The front bumper of a small tow vehicle slides on two rods, each guided in a steel boss welded through the base's front wall. That wall alone is too thin to keep the bosses straight. Design the cross piece that holds their tails.

Datum: the rods' axes, on the vehicle's centreline.
- Boss tails: 20 mm diameter, at 127 mm to each side. They end 33 mm behind the wall's outer face.
- The base's floor, 3 mm steel, has its underside 16 mm above the axes. The part joins it there, about 23 mm behind the wall's outer face.
- Room: 475 mm across between the base's cut corners, and 25 mm below the axes.

Worst load: a post met by the bumper's swept end pushes one rod sideways with 240 N. At the tail this becomes about 700 N. Dry indoor use; 60 a year.

The tails need a stiff hold across the vehicle, close behind the front wall, and a flat bar on edge does that. I laser-cut it from 8 mm S235 plate and weld it under the base's floor and round both tails, then it is powder-coated with the frame.

It is 464 mm long, which leaves about 5 mm at each end, clear of the folds in the base's corners. The 39 mm height runs from the floor's underside to 23 mm below the rods.

The two holes are 20.2 mm, so the 20 mm tails slip in and the jig, not the hole, sets the bosses before welding. In 8 mm of plate, 700 N presses on a tail with 700 / (20 × 8) = 4.4 N/mm². Above each hole 5.9 mm of metal remains, and the floor it is welded to backs that up. The outer edges are all broken by 0.3 mm, the four short ones at the bar's corners too, because hands reach under here and coating thins on a sharp edge.

The part in CadQuery (millimetres):

```python
"""Bumper member. Drawn lying flat: x across the vehicle, y its height over the rods."""

import cadquery as cq

PLATE = 3
EDGE_BREAK = 0.3
BASE_TOP = 72
BASE_DEEP = 42
BASE_UNDER = BASE_TOP - PLATE
ROD_Y = 127
ROD_Z = 53
MEMBER_T = 8
MEMBER_HALF = 232
MEMBER_HOLE = 20.2

brushed = True

member = (
    cq.Workplane("XY")
    .center(0, BASE_UNDER - ROD_Z - (BASE_DEEP - PLATE) / 2)
    .rect(2 * MEMBER_HALF, BASE_DEEP - PLATE)
    .extrude(MEMBER_T)
)
if brushed:
    member = member.edges().chamfer(EDGE_BREAK)

# Round holes under 30 mm across, such as those for the boss tails, stay as cut.
member = (
    member.faces(">Z")
    .workplane(origin=(0, 0, 0))
    .pushPoints([(-ROD_Y, 0), (ROD_Y, 0)])
    .hole(MEMBER_HOLE)
)

result = member
```
